We have a lift column that leans forward under its load, and I want it braced from behind, on the outer face of each upright. Datum: the upright's front face, and the top of the horizontal beam that it stands on.

The upright is 110 mm deep, from 10 to 1,610 high, with a second moment of 7.2 × 10⁶ mm⁴. Its outer face has M8 threads 85 behind the front, every 50 mm from 35 up. A groove lies between 44 and 66 and stays open. The horizontal beam ends 425 behind the datum; its outer face is flush with the upright's and has M8 threads 25 below its top, every 50 mm from 100 to 400.

Each side takes up to 870 N m, forwards. Keep within the beam's end and the upright's top. Indoors, without rust. The zinc-plating bath ends at 1.5 m. Six a year.

Depth gives stiffness here, so the brace is a tall fin: S235 plate, 8 mm thick, laser-cut with all its holes.

It is 358 mm wide at the foot and 121 mm at the top, since the upper part is bent only when the lift is high. Halfway up it is still about 245 mm wide. There the plate alone has 8 × 245³ / 12 = 9.8 × 10⁶ mm⁴, more than the upright behind which it stands. At the foot, 870 N m gives 870,000 × 6 / (8 × 358²) = 5 MPa.

The front edge starts 67 mm behind the datum, 1 mm past the groove. Thirty-two screws join it to the upright and seven to the beam, so the two work as one section along their whole length. The lower edge reaches 45 mm down the beam, 20 mm past the screws' centres.

At 1,655 mm it is too long for the plating bath, so it is hot-dip galvanised.

The model, in build123d:

```python
"""Column side, drawn lying flat: x runs back from the upright's front face, y up from the top of the horizontal beam."""

from build123d import *

UP = (0, 0, 1)
CLEARANCE = {5: 5.5, 6: 6.6, 8: 9}
WEB = 8
PLATE = 10
CORNER_R = 4
BEAM = 110
HALF = BEAM / 2
PITCH, ROW = 50, 30  # M8 holes along a face, and to each side of its middle
ROW_EDGE = HALF - ROW
COLUMN_L = 1600
SIDE_OUTLINE = ((67, -45), (425, -45), (425, 65), (188, 1610), (67, 1610))


def at(origin, z_dir=UP, x_dir=None):
    return Plane(origin=origin, x_dir=x_dir, z_dir=z_dir).location


def grid(length):
    return range(PITCH // 2, length, PITCH)


SIDE_HOLES = [(HALF + ROW, PLATE + z) for z in grid(COLUMN_L)] + [(k * PITCH, -ROW_EDGE) for k in range(2, 9)]


def mouths(points, way):
    return Locations(*[at(p, way) for p in points])


def drilled(points, d, way=UP, depth=None):
    with mouths(points, way):
        Hole(d / 2, depth)


def plate(corners, thickness, radius=CORNER_R):
    with BuildSketch() as outline:
        Polygon(*corners, align=None)
        fillet(outline.vertices(), radius)
    extrude(outline.sketch, thickness, dir=UP)


with BuildPart() as p:
    plate(SIDE_OUTLINE, WEB)
    drilled(SIDE_HOLES, CLEARANCE[8])

result = p.part
```
